We need 3,000 knobs a year with which gloved users set speed and time on a bench centrifuge. Each sits on an encoder shaft of 6 mm diameter, which has a flat 1.5 mm from its axis along the last 7 mm before the tip, and it turns in a concentric 28 mm hole in the front panel; the encoder's 7 mm bush ends 10 mm behind the shaft's tip. The encoder clicks at about 10 N mm and is also a push switch with 0.5 mm of travel, and the knob has to survive a 100 N push on its face and regular wiping with 70% ethanol.

Gloved fingers want a large grip, so the knob nearly fills its hole: 27 mm across, with about 0.5 mm free all round. At that radius a click takes only 10 / 13.5 = 0.7 N. A shallow dimple 8.5 mm off the axis lets a single fingertip turn it with 10 / 8.5 = 1.2 N.

It's moulded in ABS as a hollow cap, with sides of 1.8 to 1.9 mm and a domed 2.6 mm face round a central boss. The boss has a D-shaped bore, 0.1 mm wider than the shaft on each side. Four small ribs in it reach 0.1 mm into the shaft's space and are crushed as the knob is pressed on, so it sits without play and needs no screw.

The bore is 6.5 mm deep and ends on a shoulder that rests on the shaft's tip. A hard push therefore goes straight into the shaft, at 100 N / 9.4 mm² = 11 MPa. Beyond the shoulder a 4 mm hole cores out the boss, because a solid lump there would leave a sink mark in the face.

The part in build123d (millimetres):

```python
"""Knob."""

from math import radians, tan
from build123d import *

KNOB_D = 27
KNOB_L = 15.5
KNOB_SKIRT = 2
KNOB_CRUSH = 0.1
CUT = Mode.SUBTRACT
DRAFT = tan(radians(1))


def turned(points, rounds=()):
    """A body of revolution about z from (r, z) corners; rounds: (corner's number, radius)."""
    with BuildPart() as body:
        with BuildSketch(Plane.XZ) as profile:
            Polygon(*points, align=None)
            for k, radius in rounds:
                fillet(profile.vertices().sort_by_distance(points[k])[0], radius)
        revolve(axis=Axis.Z)
    return body.part


def taper(d, z0, z1):
    """A boss or core pin of diameter d at z0, which widens toward z1 by its draft."""
    wide = d / 2 + 0.6 * DRAFT * abs(z1 - z0)
    return turned([(0, z0), (d / 2, z0), (wide, z1), (0, z1)])


def block(x0, x1, y0, y1, z0, z1):
    return Solid.make_box(x1 - x0, y1 - y0, z1 - z0, Plane((x0, y0, z0)))


r = KNOB_D / 2
with BuildPart() as knob:
    with BuildSketch(Plane.XZ):
        with BuildLine():
            face = RadiusArc((0, KNOB_L), (r - 0.3, KNOB_L - 3), 31)
            back = RadiusArc((0, KNOB_L - 2.6), (r - 2.1, KNOB_L - 5), 29)
            Polyline(face @ 1, (r, KNOB_SKIRT), (r - 1.8, KNOB_SKIRT), back @ 1)
            Line(face @ 0, back @ 0)
        make_face()
    revolve(axis=Axis.Z)
    fillet(knob.edges().filter_by(GeomType.CIRCLE).sort_by_distance((r, 0, KNOB_L - 3))[0], 1)
    add(taper(9, 0, KNOB_L - 2.5))
    add(Solid.make_cylinder(3.1, 6.5) - block(-4, 4, 1.6, 4, 0, 7), mode=CUT)  # 6 mm encoder shaft with a flat
    with Locations(*PolarLocations(3.5 - KNOB_CRUSH, 2, 210, 240), *[(x, 2 - KNOB_CRUSH) for x in (-1.6, 1.6)]):  # crush ribs
        add(turned([(0, 0.8), (0.2, 0.8), (0.5, 2), (0.5, 6.5), (0, 6.5)]))
    add(turned([(0, 0), (3.4, 0), (3, 0.7), (0, 0.7)]), mode=CUT)
    add(Pos(0, -0.75) * taper(4, KNOB_L - 3, 6), mode=CUT)
    with Locations(Location((-8.5, 0, KNOB_L + 11.6), (90, 0, 0))):  # finger dimple
        Sphere(13.5, mode=CUT)

result = knob.part
```
